The cube-shaped head of a desk robot is closed at the back by a removable pane, behind which sits a controller that feeds up to 17 W of loads and has to lose its heat. From the middle of the opening, which is 104 mm wide and 110 mm high with 8 mm corners, the pane rests on a ledge 1.5 mm wide and 5 mm deep, and on four 6 mm bosses at (±20, ±50.5) mm, drilled for 2.2 mm thread-forming screws. It should hide the wiring without looking solid, bears no load but handling, and 50 a year are wanted.

Smoked acrylic sheet, 1.5 mm thick, dims the wiring yet still looks like glass. Laser cutting makes the outline, vents and holes in one go.

The pane is 103.6 by 109.6 mm, so it drops into the opening with 0.2 mm all round, and the ledge still carries its edge. Four 2.6 mm holes clear the screws and leave 3 mm to the pane's edge.

Four slots of 50 by 3 mm let the warm air move: two near the bottom for air to enter, two near the top for it to leave, about 590 mm² in all. They keep 3.7 mm of sheet between themselves and the screw holes. The pattern is the same both ways up, so the pane can't be fitted wrongly.

The part in CadQuery (millimetres):

```python
"""Back pane."""

import cadquery as cq

PLAY = 0.2  # a side, between the pane and its opening
CUBE_W = 118
CUBE_H = 124
CUBE_CORNER = 15
BAR = 7
PANE_T = 1.5
BACK_SCREWS = [(s * 20, t * 50.5) for s in (1, -1) for t in (1, -1)]  # from the cube's middle; the back pane opens on the controller
UP = (True, True, False)

FRONT_WINDOW = (CUBE_W - 2 * BAR, CUBE_H - 2 * BAR, CUBE_CORNER - BAR)


def window_pane():
    w, h, r = FRONT_WINDOW
    return (
        cq.Workplane("XY")
        .box(w - 2 * PLAY, h - 2 * PLAY, PANE_T, centered=UP)
        .edges("|Z")
        .fillet(r)
    )


vents = (
    cq.Workplane("XY")
    .pushPoints([(0, y) for y in (-44, -38, 38, 44)])
    .box(50, 3, PANE_T, centered=UP)
    .edges("|Z")
    .fillet(1.4)
)

result = (
    window_pane()
    .cut(vents)
    .faces(">Z")
    .workplane(origin=(0, 0, 0))
    .pushPoints(BACK_SCREWS)
    .hole(2.6)
)
```
